Holding at least 0.4 l of dust in a robot vacuum, this bin is lifted out by one finger and rinsed; 60,000 are needed a year. From the floor and the robot's axis, front −y, it drops into a pocket 132 × 120 mm at its floor, z 30.8, centred at y 50, over a 69 × 16 air mouth at y 5 and a fan inlet at y 72, 60 mm wide at its foot and 53 from z 31.2 to its top at z 49.6, each ringed with foam; sprung catches reach in at z 40 on both sides, a 48 mm finger scoop lies at y 1, and a recess 28 mm wide opens the rear wall above z 59, back to y 132. Inside go a filter with a 58.3 mm socket, 4.5 deep, and a 0.8 mm flap with 2.7 mm holes at x 0, ±22, y 16.5, and a cover shuts it at z 73.8 by loops whose bars reach from z 60.3 to 63.3, x ±34 in front and x 0 behind.

Rinsing and repeated snapping suit polypropylene, moulded with 1.6 mm walls. The fan's inlet stands inside the bin's outline, so a hollow tower rises over it to z 52.6 and carries the filter on its 58.4 mm top, a light press in the socket. A chimney brings the air in and ends at z 50, almost 18 mm above the bin's floor, so the first 0.18 l of settled dirt stays below its mouth; beyond that, only the flap keeps it in. About 0.46 l remains free.

The flap stretches over three 3.1 mm pins with slightly larger beads, which are soft enough to strip from the mould. Nibs 0.9 mm high on the sides meet the catches. Three ledges, 1.2 mm high, hold the cover's loops. Both are ramped above and below, so a push closes them and a pull frees them.

A handle 26 mm wide stands 4 mm out at the front rim, where a finger from the scoop hooks under it.

The model, in build123d:

```python
"""Bin."""

from math import radians, tan
from build123d import *

THIN = 1.6  # inner mouldings
DRAFT = 1
FINE_DRAFT = 0.6  # ribs, bosses and bores
RIM_Z = 77
FAN_Y = 72
BIN_Y, BIN_W, BIN_L, BIN_ROUND = 50, 132, 120, 11
BIN_Z, BIN_TOP, BIN_WALL, BIN_PLAY = 30.8, 73.8, 1.6, 0.7
TUB_FRONT, TUB_REAR = BIN_Y - BIN_L / 2 + 1.8, BIN_Y + BIN_L / 2 - 0.5  # the cover overhangs the front stirrups
HANDLE_W, HANDLE_L, HANDLE_T = 26, 4, 2
CATCH_Z = 40
CATCH_ANGLE = 45
NIB = 0.9
NIB_W = 8
LATCH_X = 34
LATCH_Z = 63.3
LATCH_GAP = 0.4
LEDGE = 1.2
LEDGE_W = 6
CHIMNEY_Y, CHIMNEY_L, CHIMNEY_W, CHIMNEY_TOP = 6.5, 62, 12, 50
FLAP_T = 0.8
FLAP_PINS = (-22, 0, 22)
FLAP_PIN_Y = 16.5
FLAP_PIN_D = 3.1
TOWER_FOOT_R, TOWER_R, TOWER_TOP, TOWER_ROUND, OUTLET_R = 31, 27.6, 52.6, 1, 17
FILTER_SKIRT = 4.5
LATCHES = [*[Pos(s * LATCH_X, TUB_FRONT) * Rot(0, 0, 180) for s in (-1, 1)], Pos(0, TUB_REAR)]
FAN = Pos(0, FAN_Y)
CUT = Mode.SUBTRACT


def lean(height, draft=DRAFT):
    """How far a drafted face leans over a height."""
    return abs(height) * tan(radians(draft))


def oblong(length, width, corner=0, at=(0, 0)):
    with BuildSketch() as outline:
        with Locations(at):
            RectangleRounded(length, width, corner) if corner else Rectangle(length, width)
    return outline.sketch


def polygon(*corners):
    with BuildSketch() as outline:
        Polygon(*corners, align=None)
    face = outline.sketch.face()
    return face if face.normal_at().Z > 0 else -face


def drafted(outline, height, draft):
    """An outline extruded up or down from z = 0, with its sides drafted."""
    body = extrude(outline, height, dir=(0, 0, 1), mode=Mode.PRIVATE)
    if not draft:
        return body
    sides = body.faces().filter_by(lambda face: abs(face.normal_at().Z) < 0.5)
    return body.solid().draft(sides, Plane.XY if height > 0 else -Plane.XY, draft)


def prism(outline, root, tip, draft=DRAFT, mode=Mode.ADD):
    """An outline extruded from the height root to the height tip; it narrows by the draft on the way."""
    add(Pos(0, 0, root) * drafted(outline, tip - root, draft), mode=mode)


def hole(d, mouth, end, lead_in=0.0):
    """A plain hole, with a lead-in at its mouth."""
    step = lead_in if end > mouth else -lead_in
    turned((0, mouth), (d / 2 + lead_in, mouth), *([(d / 2, mouth + step)] if lead_in else []), (d / 2, end), (0, end), mode=CUT)


def turned(*corners, rounds=(), mode=Mode.ADD):
    """A profile of (radius, height) corners revolved about z; rounds: (corner, radius) pairs."""
    with BuildSketch(Plane.XZ) as profile:
        Polygon(*corners, align=None)
        for corner, radius in rounds:
            fillet(profile.vertices().sort_by_distance(corner)[0], radius)
    add(revolve(profile.sketch, mode=Mode.PRIVATE), mode=mode)


def tub_outline(grow=0.0):
    """The bin's rim, under its cover."""
    return oblong(BIN_W - 1 + 2 * grow, TUB_REAR - TUB_FRONT + 2 * grow, BIN_ROUND - 0.5 + grow, (0, (TUB_FRONT + TUB_REAR) / 2))


def along_y(sketch, start, end, draft=0):
    """A sketch in x and z, extruded along y."""
    return Pos(0, start, 0) * Rot(90, 0, 0) * drafted(sketch, start - end, draft)


def along_x(sketch, start, end):
    """A sketch in y and z, extruded along x."""
    return Plane.YZ.offset(min(start, end)) * extrude(sketch, abs(end - start), mode=Mode.PRIVATE)


def catch_profile():
    """Where the bin's side and the pocket's wall lie at the catch, and the height of the catch's sloping face over x."""
    side, wall = BIN_W / 2 - 0.5 - lean(BIN_TOP - CATCH_Z), BIN_W / 2 + BIN_PLAY - lean(RIM_Z - CATCH_Z)
    return side, wall, lambda x: CATCH_Z + (side + NIB - x) * tan(radians(CATCH_ANGLE))


floor, slope, pin, tower = BIN_Z + BIN_WALL, lean(CHIMNEY_TOP - BIN_Z), FLAP_PIN_D / 2, TOWER_R + BIN_WALL
side, _, ramp = catch_profile()
nib = [(side - 0.5, CATCH_Z - 4.5), (side + NIB, CATCH_Z - 0.4), (side + NIB, CATCH_Z), (side - 0.5, ramp(side - 0.5))]
crest = LATCH_Z + LEDGE - LATCH_GAP
ledge = [(-0.5, crest - LEDGE - 0.5), (LEDGE, crest), (LEDGE, crest + 0.4), (-0.5, crest + 5)]
with BuildPart() as tub:
    prism(tub_outline(), BIN_TOP, BIN_Z)
    fillet(tub.edges().group_by(Axis.Z)[0], 1.2)
    # Handle, under which a finger hooks from the scoop
    prism(oblong(HANDLE_W, 2 * HANDLE_L, 3, (0, TUB_FRONT)), BIN_TOP, BIN_TOP - HANDLE_T)
    with BuildPart(mode=CUT) as room:
        prism(tub_outline(-BIN_WALL), BIN_TOP, floor)
        fillet(room.edges().group_by(Axis.Z)[0], 0.6)
    prism(tub_outline(0.4 - BIN_WALL), BIN_TOP, BIN_TOP - 1, 30, CUT)
    # Nibs for the pocket's catches, and ledges for the cover's stirrups, ramped both ways
    for s in (-1, 1):
        add(along_y(polygon(*[(s * x, z) for x, z in nib]), BIN_Y - NIB_W / 2, BIN_Y + NIB_W / 2))
    with Locations(*LATCHES):
        add(along_x(polygon(*ledge), -LEDGE_W / 2, LEDGE_W / 2))
    # Inlet chimney, with the beaded pins for its flap
    prism(oblong(CHIMNEY_L + 2 * (THIN + slope), CHIMNEY_W + 2 * (THIN + slope), 6, (0, CHIMNEY_Y)), BIN_Z, CHIMNEY_TOP)
    with Locations(*[(x, FLAP_PIN_Y) for x in FLAP_PINS]):
        prism(oblong(4, 6, 1.5, (0, -1)), BIN_Z, CHIMNEY_TOP, FINE_DRAFT)
        turned(*[(r, CHIMNEY_TOP + z) for r, z in ((0, 0), (pin, 0), (pin, FLAP_T + 0.2), (pin + 0.15, FLAP_T + 0.5), (pin + 0.15, FLAP_T + 0.8), (pin - 0.6, 3), (0, 3))])
    prism(oblong(CHIMNEY_L + 2 * slope, CHIMNEY_W + 2 * slope, 6 - THIN, (0, CHIMNEY_Y)), BIN_Z, CHIMNEY_TOP, DRAFT, CUT)
    # Outlet tower, on which the filter is plugged
    with Locations(FAN):
        turned((0, BIN_Z), (TOWER_FOOT_R + BIN_WALL, BIN_Z), (tower + lean(FILTER_SKIRT + 0.5), TOWER_TOP - FILTER_SKIRT - 0.5), (tower, TOWER_TOP), (0, TOWER_TOP),
               rounds=[((tower, TOWER_TOP), TOWER_ROUND)])
        turned((0, BIN_Z), (TOWER_FOOT_R, BIN_Z), (TOWER_R - 0.2, TOWER_TOP - THIN), (0, TOWER_TOP - THIN), mode=CUT)
        hole(2 * OUTLET_R, TOWER_TOP, TOWER_TOP - THIN)

result = tub.part
```
